Each sensing cable needs a tag for its length and serial number. With the rope's axis as datum, the only neighbour is the rope itself: 6 mm diameter, ribbed, with finished connectors up to 23 mm across on both ends. The tag therefore cannot be threaded on as a close ring.

Provide at least 20 x 12 mm of clear, flat-printable area on one face. Water and glycol lift adhesives, so it must hold without any. A person fits it by hand in a few seconds after the electrical test, with no tool. The rope cannot sense where it is wrapped, so cover no more than 10 mm of its length.

The only load is handling, plus the occasional snag. Temperatures run from -10 to 65 °C. Order quantity will be 20,000 a year.

A strap that locks into its own tag needs neither glue nor a second piece. I cut both from one sheet of 0.25 mm PET film on a steel-rule die, which is cheap tooling for a flat outline.

The strap is 8 mm wide, under the 10 mm limit. It wraps once round the 6 mm rope and comes up through a 5 x 3 mm slot in the flag. A 4.6 mm tongue lies in the slot. The head beyond it is 6 mm wide, so it must be curled to go through, then springs flat and catches.

At least 3 mm of film surrounds the slot to resist tearing. The flag is about 34 x 14 mm. The slot and the head take up the part nearest the rope, which leaves about 22 x 14 mm clear for printing.

The part in CadQuery (millimetres):

```python
"""Label. The rope runs along Z, and the flag leaves it toward -X."""

from math import asin, copysign, cos, degrees, radians, sin
import cadquery as cq

ROPE_D = 6
FILM = 0.25
FLAG_W = 14
STRAP_W = 8
SLOT_W = 5
SLOT_L = 3
TONGUE_W = 4.6
HEAD_W = 6
NECK_R = 0.5
CLIMB = 25
SLOT_AT = STRAP_W - SLOT_W / 2
NECK = 90 - degrees(asin((NECK_R + FILM / 2) / (ROPE_D / 2 + NECK_R + FILM)))
FLAG_ROOT = (ROPE_D / 2 + NECK_R + FILM) * sin(radians(NECK))
STRAP = [(NECK, NECK_R), (-NECK - 180 - CLIMB, ROPE_D / 2), 4.5]
TONGUE, HEAD, FLAG = [3, (CLIMB - 3, NECK_R), 0.5], [6], [7, (-28, 40), 7]


def bent(start, moves, t):
    """The edge view of a strip of thickness t whose middle follows straights and bends.

    Start is (x, y, heading); the same three values at the far end are returned with the view.
    """
    runs = []
    x, y, heading = start
    for move in moves:
        run = [(x, y, heading)]
        way = radians(heading)
        if isinstance(move, tuple):
            turn, inner = move
            r = copysign(inner + t / 2, turn)
            cx, cy = x - r * sin(way), y + r * cos(way)
            for h in (heading + turn / 2, heading + turn):
                run.append((cx + r * sin(radians(h)), cy - r * cos(radians(h)), h))
        else:
            run.append((x + move * cos(way), y + move * sin(way), heading))
        runs.append(run)
        x, y, heading = run[-1]

    def beside(stop, d):
        px, py, h = stop
        return (px - d * sin(radians(h)), py + d * cos(radians(h)))

    def draw(view, stops, d):
        points = [beside(stop, d) for stop in stops]
        return view.threePointArc(*points) if len(points) == 2 else view.lineTo(*points[0])

    view = cq.Workplane("XY").moveTo(*beside(start, t / 2))
    for run in runs:
        view = draw(view, run[1:], t / 2)
    view = view.lineTo(*beside(runs[-1][-1], -t / 2))
    for run in reversed(runs):
        view = draw(view, run[-2::-1], -t / 2)
    return view.close(), (x, y, heading)


flag, _ = bent((-FLAG_ROOT, 0, 180), FLAG, FILM)
strap, strap_end = bent((-FLAG_ROOT, 0, 0), STRAP, FILM)
tongue, tongue_end = bent(strap_end, TONGUE, FILM)
head, _ = bent(tongue_end, HEAD, FILM)

slot = (
    cq.Workplane("XY")
    .box(SLOT_L, 2 * FILM, SLOT_W)
    .edges("|Y")
    .fillet(0.5)
    .translate((-FLAG_ROOT - 1.5 * SLOT_L, 0, SLOT_AT))
)

label = flag.extrude(FLAG_W).cut(slot).union(strap.extrude(STRAP_W))
for view, width in ((tongue, TONGUE_W), (head, HEAD_W)):
    label = label.union(view.extrude(width / 2, both=True).translate((0, 0, SLOT_AT)))

result = label
```
